The nose of a drone has a long lift-off hatch, held by magnets. This part is the seat it closes on, and it stiffens the opening's edge. Datum: the floor under the middle of the lift rotors; x left, y aft, z up.

- Seat level at z 390, inside a skin that is at least 95 from the centre plane between y -950 and -392 and narrows toward the nose. The opening runs from y -1168 to -412.
- Frames under it end at z 386, at y -1022 and -712.
- A battery 128 wide slides forward and lifts out between y -701, where its pull handle ends, and -420. Nothing may cross its way. The avionics tray, 130 wide, lifts out between y -1012 and -722, with a board on it that is 148 wide from y -855 to -775.
- The hatch has ten 10 mm magnets, five a side at y -1100, -950, -790, -650 and -510, centred 73, 87, 87, 86 and 84 from the centre plane. Each pair pulls 22 N.
- Its 4 mm locating pins stand 80 to the left at y -1060 and 85 to the right at y -580.
- A finger must get under the hatch on the right at y -470. The skin is cut away there, 26 wide and down to z 378.
- 24 a year.

The seat is flat and follows the skin's curve, so I cut it by laser from plywood and bond it in. It is 4 mm thick, which fills the step from the frames to the seat.

The shape is a ring left open at the back. Two sills 22 wide run along the skin, and the battery passes between them with 9 or more on each side, the tray's board with 2. A closed ring would put a bar close behind the battery's way out. At the front a web 39 wide joins the sills. A second bar, 20 wide, lies over the frame at y -1022 and is glued to it. The tray passes 4 behind it.

Magnet holes are 10.2, for magnets glued in flush. Ten pairs hold the hatch with 220 N. The pins' holes are 4.5, loose enough for the hatch to drop on by hand; two pins far apart still fix its place. A bite of 13 radius in the right edge lets a finger in.

CAD program (FreeCAD, mm):

```python
"""Nose deck. Open at the back, where the battery comes out.

x and y are the aircraft's; z = 0 is the middle of the plate's thickness, which lies at z 388 in the aircraft.
"""

import math
import FreeCAD as App
import Part
from FreeCAD import Vector

BOND = 0.12  # epoxy line between a skin and what it covers
FIT = 0.2  # a laser-cut hole over the magnet that is glued in it
SIDES = (1, -1)


def evenly(first, last, count):
    return [first + (last - first) * k / (count - 1) for k in range(count)]


def smooth(points):
    """A spline whose points are evenly spaced in its parameter."""
    curve = Part.BSplineCurve()
    curve.interpolate(Points=points, Parameters=[float(k) for k in range(len(points))])
    return curve.toShape()


def through(rows, keys, key):
    """The row at key, on curves that pass through the given rows and never overshoot them."""
    k = min(max(sum(known <= key for known in keys) - 1, 0), len(keys) - 2)

    def rate(j):
        return [(b - a) / (keys[j + 1] - keys[j]) for a, b in zip(rows[j], rows[j + 1])]

    def slope(j):
        return [2 * p * q / (p + q) if p * q > 0 else 0 for p, q in zip(rate(max(j - 1, 0)), rate(min(j, len(keys) - 2)))]

    h = keys[k + 1] - keys[k]
    t = (key - keys[k]) / h
    return [(1 + 2 * t) * (1 - t) ** 2 * a + t * (1 - t) ** 2 * h * p + t * t * (3 - 2 * t) * b + t * t * (t - 1) * h * q
            for a, b, p, q in zip(rows[k], rows[k + 1], slope(k), slope(k + 1))]


HULL = [
    (-1349, 313, 0, 0, 313, 0, 313, 0, 313, 0, 313),
    (-1332, 335, 9, 18, 330, 25, 320, 32, 303, 17, 287),
    (-1280, 376, 15, 32, 363, 48, 335, 60, 293, 38, 248),
    (-1170, 459, 22, 49, 431, 76, 368, 96, 287, 66, 231),
    (-1060, 507, 30, 66, 473, 96, 388, 114, 286, 77, 233),
    (-950, 519, 32, 70, 484, 102, 393, 120, 288, 81, 233),
    (-700, 492, 33, 72, 464, 103, 388, 121, 291, 83, 231),
    (-450, 458, 38, 76, 443, 104, 379, 121, 293, 85, 207),
    (-370, 452, 56, 90, 438, 106, 378, 121, 292, 91, 195),
    (-300, 452, 88, 112, 436, 106, 380, 121, 292, 104, 174),
    (-230, 451, 124, 138, 431, 104, 384, 120, 292, 96, 172),
    (-160, 446, 150, 160, 422, 102, 388, 120, 292, 92, 171),
    (-70, 431, 150, 160, 406, 102, 376, 120, 292, 92, 168),
    (60, 431, 150, 160, 406, 102, 376, 118, 292, 92, 166),
    (200, 433, 138, 150, 409, 100, 376, 116, 292, 92, 171),
    (300, 423, 90, 106, 408, 103, 368, 114, 294, 101, 174),
    (400, 415, 56, 85, 403, 101, 362, 108, 298, 80, 197),
    (550, 405, 46, 81, 394, 95, 358, 100, 304, 70, 221),
    (700, 403, 44, 76, 394, 88, 362, 91, 312, 62, 242),
    (780, 404, 38, 75, 411, 87, 372, 86, 320, 61, 249),
    (850, 410, 27, 83, 471, 75, 387, 82, 326, 60, 258),
    (890, 414, 24, 92, 493, 79, 403, 80, 330, 60, 264),
    (950, 416, 22, 92, 496, 82, 406, 78, 334, 62, 272),
    (1000, 414, 22, 89, 491, 81, 403, 76, 338, 62, 285),
    (1060, 410, 22, 81, 460, 69, 396, 72, 342, 61, 306),
]
NOSE_Y = HULL[0][0]
HULL_KEYS = [math.sqrt(row[0] - NOSE_Y) for row in HULL]
HULL_WALL = 1.9
INSIDE = HULL_WALL + BOND
DRAFT = 0.03  # slope of deck and keel at the parting


def hull_polygon(y):
    """The polygon that guides the half section at y, from deck to keel."""
    _, deck, crown, sx, sz, wx, wz, cx, cz, bilge, keel = through(HULL, HULL_KEYS, math.sqrt(max(y - NOSE_Y, 0)))
    return [(0, deck), (crown, deck - DRAFT * crown), (sx, sz), (wx, wz), (cx + (wx - cx) * 0.1, cz + (wz - cz) * 0.2), (cx, cz),
            (cx + (bilge - cx) * 0.15, cz + (keel - cz) * 0.25), (bilge, keel + DRAFT * bilge), (0, keel)]


def hull_skin(y, u):
    """x and z of the outer skin; u runs from 0 on the deck over 4 at the chine to 6 at the keel."""
    knots, k = [0, 0, 0, 0, 1, 2, 3, 4, 5, 6, 6, 6, 6], min(max(int(u), 0), 5)
    d = hull_polygon(y)[k:k + 4]
    for r in (1, 2, 3):
        for j in range(3, r - 1, -1):
            t = (u - knots[j + k]) / (knots[j + k + 4 - r] - knots[j + k])
            d[j] = (d[j - 1][0] + (d[j][0] - d[j - 1][0]) * t, d[j - 1][1] + (d[j][1] - d[j - 1][1]) * t)
    return d[3]


def hull_point(y, u, depth=0.0):
    """x and z at station y of the surface that lies depth under the skin."""
    def sunk(at):
        (x, z), (xu, zu), (xy, zy) = hull_skin(at, u), hull_skin(at, u + 1e-4), hull_skin(at + 1e-3, u)
        normal = (zu - z, ((xu - x) * (zy - z) - (zu - z) * (xy - x)) / 1e-3, x - xu)
        return [p + depth * n / math.hypot(*normal) for p, n in zip((x, at, z), normal)]

    if not depth:
        return hull_skin(y, u)
    at = y
    for _ in range(4):
        at = max(at + y - sunk(at)[1], NOSE_Y + 0.01)
    x, _, z = sunk(at)
    return x, z


def hull_where(y, z, depth=0.0):
    """The point of the section at height z."""
    low, high = 0, 6
    for _ in range(18):
        u = (low + high) / 2
        point = hull_point(y, u, depth)
        low, high = (u, high) if point[1] > z else (low, u)
    return point


SILL = 390
DECK_YS = (-1195, -392)
OPENINGS = [(-1156, -1036), (-1016, -380)]
MAGNET_YS = (-1100, -950, -790, -650, -510)
PIN_YS = (-1060, -580)
NOTCH_Y = -470
RING_T, RING_W = 4, 22
MAGNET_D, HATCH_PIN_D = 10, 4  # magnets of grade SH, good to 150 C; a pair holds 22 N
NOTCH_W = 26


def ring_points(ys):
    """Places along the middle of a hatch's port sill."""
    return [(round(hull_where(y, SILL + RING_T, INSIDE)[0] - RING_W / 2 + 1), y) for y in ys]


def magnet_points():
    return [(s * x, y) for x, y in ring_points(MAGNET_YS) for s in SIDES]


def pin_points():
    return [(s * x, y) for (x, y), s in zip(ring_points(PIN_YS), SIDES)]


def outline(limits, inset):
    """A plate that follows the inside of the skin between two stations."""
    edge = [Vector(hull_where(y, SILL, HULL_WALL + BOND / 2)[0] - inset, y, -RING_T / 2)
            for y in evenly(*limits, round((limits[1] - limits[0]) / 25) + 2)]
    other = [Vector(-p.x, p.y, p.z) for p in edge]
    wire = Part.Wire([
        smooth(edge),
        Part.makeLine(edge[-1], other[-1]),
        smooth(other[::-1]),
        Part.makeLine(other[0], edge[0]),
    ])
    return Part.Face(wire).extrude(Vector(0, 0, RING_T))


def holes(d, points):
    return [Part.makeCylinder(d / 2, RING_T + 2, Vector(x, y, -RING_T / 2 - 1)) for x, y in points]


def ring():
    """A plywood ring that lies level inside the skin, with its magnets' and pins' holes."""
    cuts = [outline(limits, RING_W) for limits in OPENINGS]
    cuts += holes(MAGNET_D + FIT, magnet_points())
    cuts += holes(HATCH_PIN_D + 0.5, pin_points())
    cuts += holes(NOTCH_W, [(-hull_where(NOTCH_Y, SILL)[0] - 1, NOTCH_Y)])
    body = outline(DECK_YS, 0)
    for tool in cuts:
        body = body.cut(tool)
    return body


result = ring()
Part.show(result)
```
